Torque enters a harvester's belt roller through this shaft end. All positions are from its inner end, along the axis.

- 0 to 38 mm: the roller's end plug, with a 20 mm bore. A 6 mm hole crosses the plug 12 mm from the start.
- 60 to 91 mm: a flange bearing's inner ring, 20 mm bore, clamped by its own set screws. Its balls are centred at 73 mm. It must slide on by hand.
- 102 to 127 mm: a chain sprocket, 20 mm bore, for a 6 x 6 mm parallel key, 18 mm long. The chain runs at 124 mm.
- A guard stands at 136 mm.
- Stall torque is 29 N m, with 1,120 N of chain pull.
- Washed daily, never painted.
- 25 a year.

A bare shaft that is washed every day should be stainless, so this one is turned from 304.

The chain pulls 51 mm outside the bearing's centre. At stall that is 1,120 x 51 = 57 N m on 782 mm³, or 73 MPa, well under the 200 MPa or so that 304 stands. One 20 mm size therefore serves all three bores.

The first 38 mm are 20.04 mm across and press into the plug. A 6 mm cross hole takes a pin that carries the torque. A 2 mm taper then leads down to 19.97 mm, so bearing and sprocket slip on from the outer end without scraping over the tight seat.

The keyway is 6 mm wide, 3.5 mm deep and 18 mm long, centred under the sprocket's hub. It stops almost 5 mm before the end, so the key can't creep out. The shaft is 128 mm long, just past the sprocket and 8 mm short of the guard.

CAD program (CadQuery, mm):

```python
"""Long stub."""

import cadquery as cq

KEYS = {10: (3, 3, 1.8, 1.4), 12: (4, 4, 2.5, 1.8), 20: (6, 6, 3.5, 2.8), 25: (8, 7, 4, 3.3)}  # DIN 6885 by shaft: width, height, depth in shaft, in hub
KEY_L = 18
CHAIN_06B = (9.525, 6.35, 5.72, 8.2, 5.3)  # ISO 606: pitch, roller, inner width, plate height, tooth width
PLAY = 0.03  # off a shaft that slips into its hub
LEAD_IN = 0.5
DRIVE_HALF = 601
PLUG_RIM = 3
PLUG_L = 38
PLUG_PIN_D = 6
PLUG_PIN_AT = 12
SHAFT_D = 20
STUB_FROM = DRIVE_HALF + PLUG_RIM - PLUG_L
CONVEYOR_CHAIN_X = 690
CONVEYOR_HUB = (38, 25)
LONG_STUB_TO = 694


def cross_hole(z, diameter, length=200):
    return cq.Workplane("YZ", origin=(0, 0, z)).circle(diameter / 2).extrude(length / 2, both=True)


def revolved(points):
    """Revolves (radius, z) points about Z."""
    return cq.Workplane("XZ").polyline(points).close().revolve(360, (0, 0, 0), (0, 1, 0))


def shaft_keyway(shaft, z, length=KEY_L):
    width, _, depth, _ = KEYS[shaft]
    return (
        cq.Workplane("YZ", origin=(shaft / 2 - depth, 0, z))
        .slot2D(length, width, 90)
        .extrude(depth + 1)
    )


CONVEYOR_SPROCKET_X = CONVEYOR_CHAIN_X + CHAIN_06B[4] / 2
CONVEYOR_KEY_X = CONVEYOR_SPROCKET_X - CONVEYOR_HUB[1] / 2


def drive_stub(end):
    seat, journal, length = SHAFT_D / 2 + 0.02, (SHAFT_D - PLAY) / 2, end - STUB_FROM
    stub = revolved([(0, 0), (seat - LEAD_IN, 0), (seat, LEAD_IN), (seat, PLUG_L), (journal, PLUG_L + 2), (journal, length - LEAD_IN), (journal - LEAD_IN, length), (0, length)])
    return stub.cut(cross_hole(PLUG_PIN_AT, PLUG_PIN_D))


result = drive_stub(LONG_STUB_TO).cut(shaft_keyway(SHAFT_D, CONVEYOR_KEY_X - STUB_FROM))
```
